This wheel takes the drive from one steel pinion and passes it to another on its own axis. The difficulty is that a fixed tower, 7.0 mm across, stands on that axis right where the teeth must run.

All heights in mm from the housing's deck. The tower ends at 4.2. The driving pinion is 9.0 away, has 12 teeth, module 0.3, 20 degrees, shift +0.5, and can be met between 1.3 and 3.2. Ratio: 4:1. Below 1.3 and above 3.2, other gears turn on the driving pinion's axis; the upper one is 6.85 across from 3.2 to 7.3.

The driven pinion stands on the tower. It has 10 teeth, module 0.4, shift +0.4, shortened to 4.4 diameter from 4.2 up to 6.8, where the full teeth begin. A further wheel passes over at 7.3.

Peak torque is 0.37 N m, in both directions, greased. 3,000 a year.

A flat wheel cannot reach the driving pinion past the tower, so this one is a bell: teeth at the rim, a skirt round the tower, and the grip on the driven pinion above it.

The 48 teeth, with a shift of −0.5, are 1.5 mm wide and run from 1.5 to 3.0 mm, 0.2 clear of the gears below and above. They carry 0.37 N m / 7.2 mm = 51 N. I make the wheel in stainless steel 420 and harden it after hobbing.

Inside, the bell is 7.6 mm wide, 0.3 clear of the tower all round, and its roof passes 0.2 above it. The skirt is 0.9 mm thick. Outside it narrows to 6.0 mm at the top.

The bell is turned on the bar, then hollowed in a second chucking. A toothed hole, 2.4 mm long, is broached through the roof. It takes the driven pinion's shortened teeth with 0.02 mm of interference over the tips.

The part in CadQuery (millimetres):

```python
"""Second wheel. A bell that hangs over the tower.

z = 0 is the wheel's underside, 1.5 above the deck. WHEEL_2_Z and PINION_2_Z are counted from a level 23.8 below the deck.
"""

from math import acos, cos, pi, radians, sin, tan
import cadquery as cq

FINE_LEAD_IN = 0.15  # the fine chamfer at the mouth of the toothed hole


class Gear:
    """A 20 degree involute spur gear, its teeth thinned by the backlash."""

    def __init__(self, module, teeth, shift, backlash):
        self.module = module
        self.teeth = teeth
        self.shift = shift
        self.backlash = backlash

    @property
    def tip_r(self):
        return self.module * (self.teeth / 2 + 1 + self.shift)

    @property
    def root_r(self):
        return self.module * (self.teeth / 2 - 1.25 + self.shift)

    @property
    def base_r(self):
        return self.module * self.teeth / 2 * cos(PRESSURE_ANGLE)

    @property
    def stub_r(self):
        """Radius of the shortened teeth by which a pinion is pressed into its wheel."""
        return self.module * (self.teeth + 1) / 2


PRESSURE_ANGLE, ROOT_ROUND = radians(20), 0.35
WHEEL_2 = Gear(0.3, 48, -0.5, 0.04)
PINION_2 = Gear(0.4, 10, 0.4, 0.01)
STUB_GRIP = 0.02  # interference over the tips of a pinion in its wheel, whose flanks carry the torque
WHEEL_2_Z, WHEEL_2_T = 25.3, 1.5
PINION_2_Z = 28.0
PINION_2_STUB = 2.6
BELL_H = PINION_2_Z + PINION_2_STUB - WHEEL_2_Z
BELL_D, BELL_TOP_D, BELL_SKIRT_H, BELL_ROOM_D, BELL_ROOM_H = 9.4, 6.0, 3.2, 7.6, 2.9


def polar(r, angle):
    return r * cos(angle), r * sin(angle)


def half_tooth(gear, r):
    """Half the angle that a tooth fills at radius r."""
    involute = lambda angle: tan(angle) - angle
    thickness = gear.module * (pi / 2 + 2 * gear.shift * tan(PRESSURE_ANGLE)) - gear.backlash
    return thickness / (gear.module * gear.teeth) + involute(PRESSURE_ANGLE) - involute(acos(min(1, gear.base_r / r)))


def teeth_outline(gear, tip=None, cut_at=None):
    """The outline of a gear with rounded roots and a tooth on +x; tip shortens the teeth, cut_at fills the roots up to a circle."""
    tip, root = tip or gear.tip_r, cut_at or gear.root_r
    foot, pitch = cut_at or max(gear.base_r, root + ROOT_ROUND * gear.module), 2 * pi / gear.teeth
    middle = (foot + tip) / 2
    flank = lambda k, r, side: polar(r, k * pitch + side * half_tooth(gear, r))
    outline = cq.Workplane("XY").moveTo(*flank(0, foot, -1))
    for k in range(gear.teeth):
        outline = (
            outline
            .threePointArc(flank(k, middle, -1), flank(k, tip, -1))
            .threePointArc(polar(tip, k * pitch), flank(k, tip, 1))
            .threePointArc(flank(k, middle, 1), flank(k, foot, 1))
            .threePointArc(polar(root, (k + 0.5) * pitch), flank(k + 1, foot, -1))
        )
    return outline.close()


def socket_outline(pinion):
    """The toothed hole of a wheel, which grips the shortened teeth of its pinion."""
    return teeth_outline(pinion, pinion.stub_r - STUB_GRIP / 2, pinion.base_r)


bell = (
    cq.Workplane("XZ")
    .polyline([(0, 0), (BELL_D / 2, 0), (BELL_D / 2, BELL_SKIRT_H), (BELL_TOP_D / 2, BELL_H), (0, BELL_H)])
    .close()
    .revolve(360, (0, 0, 0), (0, 1, 0))
)
room = cq.Workplane("XY").circle(BELL_ROOM_D / 2).extrude(BELL_ROOM_H)
socket = socket_outline(PINION_2).extrude(BELL_H)
lead_in = cq.Solid.makeCone(
    PINION_2.base_r, PINION_2.base_r + FINE_LEAD_IN, FINE_LEAD_IN, pnt=cq.Vector(0, 0, BELL_H - FINE_LEAD_IN)
)

wheel = (
    teeth_outline(WHEEL_2)
    .extrude(WHEEL_2_T)
    .union(bell)
    .cut(room)
    .cut(socket)
    .cut(cq.Workplane(obj=lead_in))
)

result = wheel
```
